This part carries a mower's blade motor up and down through 32 mm. Datum: blade axis, z upward from the chassis plane, mm, at the reference height.

- Motor, 54.5 across, from above: face at z -13.2, 20 mm spigot, three M4 threads on a 35 circle. A 2 mm gasket under it is squeezed to 1.6.
- Guides: 6 mm rods at (0, ±49.5), free from z 29.5 to 80.
- Lift nut at (55, 0): 14.6 mm body, flange seat at z 58, screws at y ±11.5.
- A 6 x 6 magnet at x 66.9, centred on z 51.5.
- Bellows groove: 78 across at z -15.
- Lower stop: after 19 mm of descent the nut's lug, underside at z 46, lands on two housing steps at x 43 to 46, from y ±13.4 outward. They take the nut's 300 N.
- Motor leads, 5.6 and 4.7 mm: held either side of a rib at (0, -29.5) by a 2.5 mm cable tie at z 74.5.
- Front face: four blind holes, 3.4 mm by 8 deep, on a 63.5 circle, at 45° to the x and y axes.
- The front passes an 88 mm opening.
- Loads: 100 N sideways at z -28.5, 100 N upward on the axis, 0.3 N m from the motor, 300 N down at the nut.
- Water below; the motor reaches 90 °C.
- 60,000 a year.

Heat and side load settle the material: PA6-GF30 stays stiff beside a 90 °C motor. The part is a cup, 77 mm across with walls of 1.6 to 2.9 mm, closed toward the water.

A column on one side holds two bronze bushes with centres 43 mm apart, nearly all the free height. The 100 N knock acts 62.5 mm below the lower one, which takes 100 x 105.5 / 43 = 245 N, or 6.8 MPa. The seats suit bushes of 8 and 10 mm outside, so the smaller passes through the larger seat and one core pin forms both.

On the other rod a fork with a 6.2 mm slot stops rotation. It is open outward, because PA6 swells with moisture.

Stand-offs round the motor screws rise 1.6 mm above the gasket's seat and set its squeeze. Their holes take 6 mm metal sleeves, so screw preload does not creep away. Two slides form column, fork and bellows groove.

The model, in FreeCAD:

```python
"""Carrier."""

import math
import FreeCAD as App
import Part
from FreeCAD import Vector

WALL = 2.5
DRAFT = 0.75
RIB_DRAFT = 0.5
TRAY_SIDE = 63.4
ST_PILOT = 2.3
ST_BOSS = 6.6
PLASTIC_FIT = 0.08  # the interference of steel and bronze in a moulded seat; pins, rods and sleeves of 6 and under get half
ROD_D = 6.0
ROD_Y = 49.5
ROD_BOSS_TOP = 10.0
RODS = [(0, ROD_Y), (0, -ROD_Y)]
LOWER = 19.0
GUIDE_Z, CARRIER_TOP = ROD_BOSS_TOP + LOWER + 0.5, 80.0
GUIDE_BUSH_LENGTH = 6.0
GUIDE_WALL = 2.0
LOWER_GUIDE_OD, LOWER_GUIDE_Z = 8.0, GUIDE_Z + 1.5
UPPER_GUIDE_OD, UPPER_GUIDE_Z = 10.0, CARRIER_TOP - GUIDE_BUSH_LENGTH
WEB_ROOT, WEB_T = (26, 27), 3.0
FORK_T, FORK_HALF, FORK_TIP, FORK_PLAY = 4.0, 7.5, 54.0, 0.1
END_Z, END_R = -21.5, 35.4
DISH_Z, DISH_R = -19.5, 27.3
LIP_Z, LIP_R, LIP_T, LIP_PITCH = -16.8, 40.2, 1.3, 2.6
TUBE_R = 38.4
END_HOLE_PCD, END_HOLE_D, END_HOLE_DEPTH = 63.5, 3.4, 8.0
ARC_SLOT_R, ARC_SLOT_W, ARC_SLOT_ANGLE = 30.0, 2.2, 34.0
MOTOR_PCD = 35.0
MOTOR_SCREW_SEAT = -16.2
MOTOR_SCREW_CUP = 9.2
LIMITER = (4.3, 6.0, 3.0)  # a brass sleeve under each motor screw takes its preload off the plastic
MOTOR_Z = MOTOR_SCREW_SEAT + LIMITER[2]
GASKET_SEAT_D = 26.2
GASKET_GAP = 1.6
STANDOFF_D = 8.4
LUG_Z, LUG_TOP, LUG_HALF = 46.0, 58.0, 15.4
HOME_MAGNET = (6.0, 6.0)
HOME_X = 66.9
HOME_Z = 51.5
LEAD_RIB_R, LEAD_RIB_T, TIE_Y, TIE_Z = 27.8, 3.2, -29.5, 74.5  # the motor's leads are tied to a rib of the carrier
SPIGOT_D = 20.0
PHASE_LEAD_D = 5.6
TIE_W = 2.5
SCREW_X = 55.0
NUT_D = 14.6
NUT_SCREW_Y = 11.5

XY = App.Rotation()
XZ = App.Rotation(Vector(1, 0, 0), 90)
YZ = App.Rotation(Vector(1, 1, 1), 120)


def slope(degrees):
    return math.tan(math.radians(degrees))


def polar(radius, degrees):
    return radius * math.cos(math.radians(degrees)), radius * math.sin(math.radians(degrees))


def both(half, middle=None):
    """A whole outline from the half with y > 0."""
    return [*half, *([middle] if middle else []), *[(c[0], -c[1], *c[2:]) for c in reversed(half)]]


def rect(x0, y0, x1, y1, radius=0):
    return [(x0, y0, radius), (x1, y0, radius), (x1, y1, radius), (x0, y1, radius)]


def outline(corners, grow=0.0, origin=Vector(0, 0, 0), plane=XY):
    """The wire around the corners, with its sides moved out by grow."""
    points, ends = [Vector(c[0], c[1], 0) for c in corners], []
    for k, corner in enumerate(corners):
        u, v = (points[k] - points[k - 1]).normalize(), (points[(k + 1) % len(points)] - points[k]).normalize()
        turn = math.atan2(u.cross(v).z, u.dot(v))
        apex = points[k] + Vector(u.y + v.y, -u.x - v.x, 0) * (grow / (1 + u.dot(v)))
        if len(corner) > 2 and corner[2]:
            radius = max(corner[2] + (grow if turn > 0 else -grow), 0.3)
            reach = radius * math.tan(abs(turn) / 2)
            middle = apex + (v - u).normalize() * (radius * (1 / math.cos(turn / 2) - 1))
            end = (apex - u * reach, middle, apex + v * reach)
        else:
            end = (apex,)
        ends.append([origin + plane.multVec(p) for p in end])
    edges = []
    for k, end in enumerate(ends):
        edges.append(Part.LineSegment(ends[k - 1][-1], end[0]).toShape())
        if len(end) == 3:
            edges.append(Part.Arc(*end).toShape())
    return Part.Wire(edges)


def drafted(corners, z0, z1, angle=DRAFT):
    """A loft between two heights. The outline is true at z0 and grows with z by angle."""
    return Part.makeLoft([outline(corners, (z - z0) * slope(angle), Vector(0, 0, z)) for z in (z0, z1)], True, True)


def post(at, d, z0, z1, angle=0.0):
    """A round boss or hole of diameter d at z0, which widens toward z1 by angle."""
    base, way, height = Vector(*at, z0), Vector(0, 0, 1 if z1 > z0 else -1), abs(z1 - z0)
    if angle:
        return Part.makeCone(d / 2, d / 2 + height * slope(angle), height, base, way)
    return Part.makeCylinder(d / 2, height, base, way)


def lead_in(at, d, z, way, size=0.4):
    """The chamfer at the mouth z of a hole that opens toward way."""
    return post(at, d - 0.2, z - way * (size + 0.1), z + way * 0.01, 45)


def revolved(points):
    """The solid that a half section (radius, z) sweeps around Z."""
    return Part.Face(outline(points, plane=XZ)).revolve(Vector(0, 0, 0), Vector(0, 0, 1), 360)


MOTOR_SCREWS = [polar(MOTOR_PCD / 2, angle) for angle in (0, 120, 240)]
END_HOLES = [polar(END_HOLE_PCD / 2, angle) for angle in (45, 135, 225, 315)]
NUT_SCREWS = [(SCREW_X, y) for y in (-NUT_SCREW_Y, NUT_SCREW_Y)]


def carrier_lug():
    """The seat of the lift nut, with a pocket for the home magnet."""
    nut, home, (magnet_d, magnet_length) = (SCREW_X, 0), (HOME_X, 0), HOME_MAGNET
    lug = drafted(both([(HOME_X + 4.3, 4.5, 1), (SCREW_X + 3, LUG_HALF, 5), (33, LUG_HALF)]), LUG_Z, LUG_Z + WALL, -2)
    ribs = [drafted(rect(34, y - 1.1, x, y + 1.1), LUG_Z + 1, LUG_TOP, -1) for x, y in NUT_SCREWS]
    lug = lug.fuse(ribs)
    lug = lug.fuse(post(home, magnet_d + 2.4, LUG_Z + 1, HOME_Z + magnet_length / 2, -RIB_DRAFT))
    lug = lug.fuse([post(at, ST_BOSS, LUG_Z + 1, LUG_TOP, -1) for at in NUT_SCREWS] + [post(nut, NUT_D + 4.6, LUG_Z + 1, LUG_TOP, -1)])
    lug = lug.cut([post(nut, NUT_D + 0.2, LUG_Z - 0.1, LUG_TOP + 0.1, RIB_DRAFT), lead_in(nut, NUT_D + 0.4, LUG_TOP, 1)])
    lug = lug.cut([post(at, ST_PILOT, LUG_TOP + 0.1, LUG_TOP - 8.5) for at in NUT_SCREWS])
    return lug.cut(post(home, magnet_d + 0.1, HOME_Z - magnet_length / 2, LUG_TOP + 0.1, RIB_DRAFT))


def arm_side(z0, z1):
    """All that lies between two heights, with the slides' draft on each face that they form."""
    (_, root), lean = WEB_ROOT, slope(RIB_DRAFT) * (TRAY_SIDE - WEB_ROOT[1])
    side = [(root, z0), (TRAY_SIDE, z0 + lean), (TRAY_SIDE, z1 - lean * (z1 < CARRIER_TOP)), (root, z1)]
    return Part.Face(outline(side, origin=Vector(-TUBE_R, 0, 0), plane=YZ)).extrude(Vector(2 * TUBE_R, 0, 0))


def web(tip, z0, z1):
    """A plate that spreads a guide's load into the tube."""
    corners = [(-WEB_ROOT[0], WEB_ROOT[1]), WEB_ROOT, tip, (-tip[0], *tip[1:])]
    plate = Part.Face(outline(corners, origin=Vector(0, 0, z0))).extrude(Vector(0, 0, z1 - z0))
    return plate.common(arm_side(z0, z1))


def guide_body():
    """The column that holds both guide bushes."""
    half = LOWER_GUIDE_OD / 2 + GUIDE_WALL
    column = [(-half - 0.4, TUBE_R - 2), (half + 0.4, TUBE_R - 2), (half, ROD_Y + half, half - 0.1), (-half, ROD_Y + half, half - 0.1)]
    body = drafted(column, GUIDE_Z, CARRIER_TOP, 1).common(arm_side(GUIDE_Z, CARRIER_TOP))
    return body.fuse([web((half - 0.5, ROD_Y + 1), z, z + WEB_T) for z in (GUIDE_Z, CARRIER_TOP - WEB_T)])


def guide_room():
    """The column's hollow, and its bore: the smaller bush passes through the seat of the larger."""
    lower, upper, seat_top = (LOWER_GUIDE_OD - PLASTIC_FIT) / 2, (UPPER_GUIDE_OD - PLASTIC_FIT) / 2, LOWER_GUIDE_Z + GUIDE_BUSH_LENGTH
    clear, top = ROD_D / 2 + 0.4, CARRIER_TOP + 0.1
    bore = revolved([
        (0, GUIDE_Z), (clear, GUIDE_Z), (clear, LOWER_GUIDE_Z), (lower, LOWER_GUIDE_Z), (lower, seat_top), (lower + 0.15, seat_top + 0.6),
        (upper - 0.45, UPPER_GUIDE_Z), (upper, UPPER_GUIDE_Z), (upper, top - 0.5), (upper + 0.4, top), (0, top)])
    hollow = drafted(rect(-lower, TUBE_R - 5, lower, ROD_Y - upper - GUIDE_WALL - 0.4, 1), GUIDE_Z + WEB_T, top, RIB_DRAFT)
    return bore.translated(Vector(*RODS[0], 0)).fuse(hollow)


def guide_fork():
    half = ROD_D / 2 + FORK_PLAY
    slot = rect(-half, ROD_Y - half - 0.7, half, FORK_TIP + 3, 1.5)
    fork = web((FORK_HALF, FORK_TIP, 1.5), GUIDE_Z, GUIDE_Z + FORK_T)
    sections = [(0.9, GUIDE_Z), (0, GUIDE_Z + 1), (0, GUIDE_Z + FORK_T)]
    fork = fork.cut(Part.makeLoft([outline(slot, grow, Vector(0, 0, z)) for grow, z in sections], True, True))
    return fork.rotated(Vector(0, 0, 0), Vector(0, 0, 1), 180)


def tie_window():
    """The eye behind the lead rib through which the cable tie passes."""
    half = TIE_W / 2 + 0.4
    eye = rect(-half, TIE_Z - half, half, TIE_Z + half)
    near, far = PHASE_LEAD_D / 2 - TIE_Y, TUBE_R + 1
    return Part.makeLoft([outline(eye, (y - near) * slope(3), Vector(0, -y, 0), XZ) for y in (near, far)], True, True)


def arc_slot(depth):
    """A slot with round ends along an arc in the end face."""
    half, end = ARC_SLOT_W / 2, ARC_SLOT_ANGLE / 2
    inner, outer = ARC_SLOT_R - half, ARC_SLOT_R + half
    (x, y), (dx, dy) = polar(ARC_SLOT_R, end), polar(half, end + 90)
    points = [Vector(*p, END_Z) for p in (
        polar(outer, -end), polar(outer, 0), polar(outer, end), (x + dx, y + dy),
        polar(inner, end), polar(inner, 0), polar(inner, -end), (x + dx, -y - dy))]
    edges = [Part.Arc(points[k], points[k + 1], points[(k + 2) % 8]).toShape() for k in (0, 2, 4, 6)]
    return Part.Face(Part.Wire(edges)).extrude(Vector(0, 0, depth))


def make_carrier():
    bore, seat = SPIGOT_D / 2 + 0.1, MOTOR_Z - GASKET_GAP
    groove, ridge, inside = LIP_R - 1.2, LIP_Z + LIP_PITCH, TUBE_R - 2.9
    carrier = revolved([
        (0, DISH_Z), (DISH_R - 0.8, DISH_Z, 0.6), (DISH_R, END_Z, 0.6), (END_R, END_Z, 0.5), (END_R + 0.1, END_Z + 2.6), (END_R + 0.5, END_Z + 2.8), (END_R + 0.6, LIP_Z),
        (LIP_R, LIP_Z, 0.4), (LIP_R, LIP_Z + LIP_T - 0.2), (groove, LIP_Z + LIP_T), (groove, ridge - 0.2), (LIP_R, ridge), (LIP_R, ridge + LIP_T - 0.3), (TUBE_R, ridge + LIP_T + 0.2),
        (TUBE_R, GUIDE_Z - 1), (TUBE_R - (CARRIER_TOP - GUIDE_Z) * slope(RIB_DRAFT), CARRIER_TOP), (0, CARRIER_TOP)])
    carrier = carrier.fuse([guide_body(), guide_fork()])
    carrier = carrier.fuse(carrier_lug())
    carrier = carrier.cut(revolved([
        (0, DISH_Z - 0.1), (bore + 0.05, DISH_Z - 0.1), (bore, seat - 0.4), (bore + 0.4, seat), (GASKET_SEAT_D / 2 + 0.2, seat), (GASKET_SEAT_D / 2 + 0.4, DISH_Z + WALL),
        (DISH_R + 1.6, DISH_Z + WALL), (DISH_R + 2.2, END_Z + WALL), (END_R - 2.3, END_Z + WALL), (END_R - 2, LIP_Z + WALL), (inside, LIP_Z + WALL, 1),
        (inside + (CARRIER_TOP - MOTOR_Z) * slope(RIB_DRAFT), CARRIER_TOP + 0.1), (0, CARRIER_TOP + 0.1)]))
    rib = [(-LEAD_RIB_T / 2, 1 - TUBE_R), (LEAD_RIB_T / 2, 1 - TUBE_R), (LEAD_RIB_T / 2, -LEAD_RIB_R, 1.2), (-LEAD_RIB_T / 2, -LEAD_RIB_R, 1.2)]
    room = revolved([(0, END_Z), (END_R - 1, END_Z), (END_R - 1, LIP_Z + 1), (TUBE_R, LIP_Z + 1), (TUBE_R, CARRIER_TOP), (0, CARRIER_TOP)])
    carrier = carrier.fuse(drafted(rib, END_Z + 1.5, CARRIER_TOP - 1, -RIB_DRAFT).common(room))
    carrier = carrier.cut([guide_room(), tie_window()])
    carrier = carrier.fuse([post(at, MOTOR_SCREW_CUP + 4, DISH_Z + 1, seat, -2) for at in MOTOR_SCREWS] + [post(at, STANDOFF_D, seat - 0.1, MOTOR_Z, -2) for at in MOTOR_SCREWS])
    carrier = carrier.fuse([post(at, END_HOLE_D + 4.4, END_Z + 1, END_Z + END_HOLE_DEPTH + 1.8, -1) for at in END_HOLES])
    carrier = carrier.cut([post(at, MOTOR_SCREW_CUP, MOTOR_SCREW_SEAT, DISH_Z - 0.1, 3) for at in MOTOR_SCREWS])
    carrier = carrier.cut([post(at, LIMITER[1] - PLASTIC_FIT / 2, MOTOR_Z + 0.1, MOTOR_SCREW_SEAT - 0.1) for at in MOTOR_SCREWS])
    carrier = carrier.cut([post(at, END_HOLE_D, END_Z - 0.1, END_Z + END_HOLE_DEPTH, -RIB_DRAFT) for at in END_HOLES])
    carrier = carrier.cut([lead_in(at, END_HOLE_D, END_Z, -1) for at in END_HOLES])
    carrier = carrier.cut(arc_slot(0.8))
    return carrier.removeSplitter()


result = make_carrier()
Part.show(result)
```
